When a cat holds a toy's mouse still, the drive must slip at 70 to 80 mN m and take up again by itself; this disc is the piece that lets go, between an acetal gear and the hub it drives. With zero on the gear's upper face, which can be given any matching form, the disc sits round the hub's 8 mm barrel inside a 12.6 mm cup. The cup's wall, 15.2 mm across outside, starts 0.5 mm up and has three slots 2.7 mm wide that allow 1.2 mm of lift. A spring 10.4 mm across bears on the disc 2 mm up with 8.1 N, rising by 1.9 N per mm. It runs greased, and 50,000 are needed yearly.

Slip must not depend on friction alone, which changes with grease and wear. Six radial ridges under the disc therefore sit in matching grooves of the gear and ride out over their 38° flanks.

They are 0.6 mm high, half the lift available, so the spring reaches 8.1 + 0.6 × 1.9 = 9.2 N on the crests. At a mean radius of 5.05 mm, with greased friction near 0.2, the flanks alone give 9.2 × 5.05 × tan(38° + 11°) = 53 mN m. Rubbing at the lugs and under the gear adds to this. The lugs, 7 mm out, hold the disc down with a further 0.2 × 64 / 7 = 1.8 N, which makes 64 mN m, and the gear's underside takes about 11 more. At that friction the clutch slips near 75 mN m. With 45° flanks it would slip near 100, 20 too high, so the ridges are eased to 38°, and the gear's grooves must have the same angle. With friction of 0.1 the 38° flanks would reach only 53 in all, and 45° ones 67, so a test must settle the angle before the moulds are made. Every 60° the ridges drop in again.

PA6 is chosen to slide on the acetal gear, as two different plastics wear less than a like pair. The disc is moulded, 12.4 mm across and 2 mm thick. Three lugs, 2.4 mm wide, reach out to 15.2 mm and slide in the hub's slots. The 8.4 mm bore stays loose on the barrel, so only the lugs guide the turn.

The model, in CadQuery:

```python
"""Clutch disc."""

import math
import cadquery as cq


RUN = 0.2  # play of a moulded running fit, on the diameter
LEAD_IN = 0.3
ROOT_R = 0.6  # outer corners of the lugs
BARREL_D = 8
DISC_D, DISC_H = 12.4, 2
LUGS, LUG_W = 3, 2.4
DETENTS, DETENT_H, DETENT_W, DETENT_FLANK = 6, 0.6, 2.2, 38  # the flanks set the slip torque; the gear's grooves have the same
SKIRT_D = 15.2


def bore(d, mouth, end, lead=LEAD_IN):
    """A pin hole with a lead-in at its mouth."""
    return (
        cq.Workplane("XZ")
        .polyline([
            (0, mouth),
            (d / 2 + lead, mouth),
            (d / 2, mouth + math.copysign(lead, end - mouth)),
            (d / 2, end),
            (0, end),
        ])
        .close()
        .revolve(360, (0, 0, 0), (0, 1, 0))
    )


def detents(end):
    """Radial ridges with sloping flanks, hanging from z = 0."""
    start = BARREL_D / 2 - 0.5
    root = DETENT_W / 2
    crest = root - DETENT_H / math.tan(math.radians(DETENT_FLANK))
    ridge = (
        cq.Workplane("YZ", origin=(start, 0, 0))
        .polyline([(-root, 0), (-crest, -DETENT_H), (crest, -DETENT_H), (root, 0)])
        .close()
        .extrude(end - start)
    )
    return [ridge.rotate((0, 0, 0), (0, 0, 1), k * 360 / DETENTS) for k in range(DETENTS)]


disc = cq.Workplane("XY").circle(DISC_D / 2).extrude(DISC_H)

lug = (
    cq.Workplane("XY")
    .box(SKIRT_D / 2, LUG_W, DISC_H, centered=(False, True, False))
    .edges("|Z and >X")
    .fillet(ROOT_R)
)
for k in range(LUGS):
    disc = disc.union(lug.rotate((0, 0, 0), (0, 0, 1), k * 360 / LUGS))

for ridge in detents(DISC_D / 2 - 0.3):
    disc = disc.union(ridge)

result = disc.cut(bore(BARREL_D + 2 * RUN, DISC_H, -DETENT_H))
```
